This plate rides along a pipetting robot's bridge and carries its vertical axis. Datum: middle of its lower rear edge; x right, z up.

- Behind: two rail blocks at z = 26 and 155, each with four M3 threads, 3 deep, 16 across by 15 up.
- In front: a 9 mm wide rail, 215 long, at x = 13.5, with M3 screws every 20 from z = 8 to 208.
- On top, at z = 216: a motor bracket, two M4 screws at x = −12 and 20, 4 mm ahead of the rear face.
- M3 points: drive nut's holder behind, (−3, 4) and (5, 4); stop block in front, (−20, 4) and (−11, 4); circuit board behind, x = ±19.5, z = 172 and 202.
- M5 × 0.5 sensor at (−2, 207).
- End stops: 8 mm bumpers meet the side edges at x = ±24.5, z = 88, 4 mm ahead of the rear face.
- Load: 130 N upward, 200 at peak, 88.5 mm ahead of the rear face.
- 200 a year.

The front rail crosses the screws of the rear blocks, and that settles the plate's thickness. At 8 mm, the block screws can be sunk 4.5 mm, so their heads lie 1.5 mm under the rail. The 3.5 mm left beneath them gives an M3 × 6 screw 2.5 mm in the block, without reaching the end of its thread.

The plate is 49 × 216 mm. Its edges are the end stops, and its length backs the whole rail. It is milled from aluminium on both sides, with the two M4 threads in the top edge drilled in a jig.

For bending, take the full peak moment: 200 N × 84.5 mm = 16.9 N m. The weakest section lies through the upper block's screws, where 34 mm of width remains. Its modulus is 34 × 8² / 6 = 363 mm³, so the stress stays under 50 MPa, far below the alloy's yield.

The metal is thinnest, at 1 mm, between one counterbore and a rail thread, and below the counterbores for the nut holder's screws.

CAD program (OpenSCAD, mm):

```openscad
// Carriage plate.

$fn = 96;
eps = 0.01;

SIDES = [-1, 1];
M4_PITCH = 0.7;
M3_CLEAR = 3.4;
RAIL_PITCH = 20;
LONG_BLOCK = [39.9, 16];
BLOCK_ACROSS = 15;
SENSOR_D = 5;
PIVOT_Z = 294;
X_RAIL_ZS = [108, 237];
CARRIAGE_Z = 376;
CARRIAGE_HALF = 24.5;
CARRIAGE_T = 8;
CARRIAGE_H = 216;
X_BLOCK_ZS = [for (z = X_RAIL_ZS) z + PIVOT_Z - CARRIAGE_Z];
HOLDER_SCREWS = [[-3, 4], [5, 4]];
HOLDER_SINK = 3.5;
Z_FOOT_SCREWS = [[-20, 4], [-11, 4]];
Z_RAIL_X = 13.5;
Z_RAIL_Z = CARRIAGE_H / 2;
Z_RAIL_HOLES = 11;
Z_MOUNT_SCREWS = [for (x = [-12, 20]) [x, -CARRIAGE_T / 2]];
Z_SENSOR = [-2, 207];
CARRIAGE_BOARD_Z = 191;
CARRIAGE_BOARD_HOLES = [for (s = SIDES, z = [-19, 11]) [s * 19.5, CARRIAGE_BOARD_Z + z]];

X_BLOCK_SCREWS = [for (z = X_BLOCK_ZS, s = SIDES, t = SIDES)
    [s * LONG_BLOCK[1] / 2, z + t * BLOCK_ACROSS / 2]];
Z_RAIL_SCREWS = [for (k = [0 : Z_RAIL_HOLES - 1])
    [Z_RAIL_X, Z_RAIL_Z + (k - (Z_RAIL_HOLES - 1) / 2) * RAIL_PITCH]];

// Places at x, z points on the front face, with z pointing out of it.
module on_front(points) {
    for (p = points)
        translate([p[0], -CARRIAGE_T, p[1]])
            rotate([90, 0, 0])
                children();
}

// Places at x, y points on the top face.
module on_top(points) {
    for (p = points)
        translate([p[0], p[1], CARRIAGE_H])
            children();
}

// A hole going down from the origin.
module hole(d, depth) {
    translate([0, 0, -depth])
        cylinder(d = d, h = depth + eps);
}

module through(d) {
    hole(d, CARRIAGE_T + eps);
}

// Blind threads; the tap drill goes three pitches deeper.
module tapped(m, pitch, depth) {
    hole(m, depth);
    hole(m - pitch, depth + 3 * pitch);
}

module counterbored(d, head, sink) {
    through(d);
    hole(head, sink);
}

difference() {
    translate([-CARRIAGE_HALF, -CARRIAGE_T, 0])
        cube([2 * CARRIAGE_HALF, CARRIAGE_T, CARRIAGE_H]);

    on_front(X_BLOCK_SCREWS) counterbored(M3_CLEAR, 6, 4.5);
    on_front(Z_RAIL_SCREWS) through(3);
    on_front(CARRIAGE_BOARD_HOLES) through(3);
    on_front(HOLDER_SCREWS) counterbored(M3_CLEAR, 6, HOLDER_SINK);
    on_front(Z_FOOT_SCREWS) through(3);
    on_front([Z_SENSOR]) through(SENSOR_D);
    on_top(Z_MOUNT_SCREWS) tapped(4, M4_PITCH, 7.5);
}
```
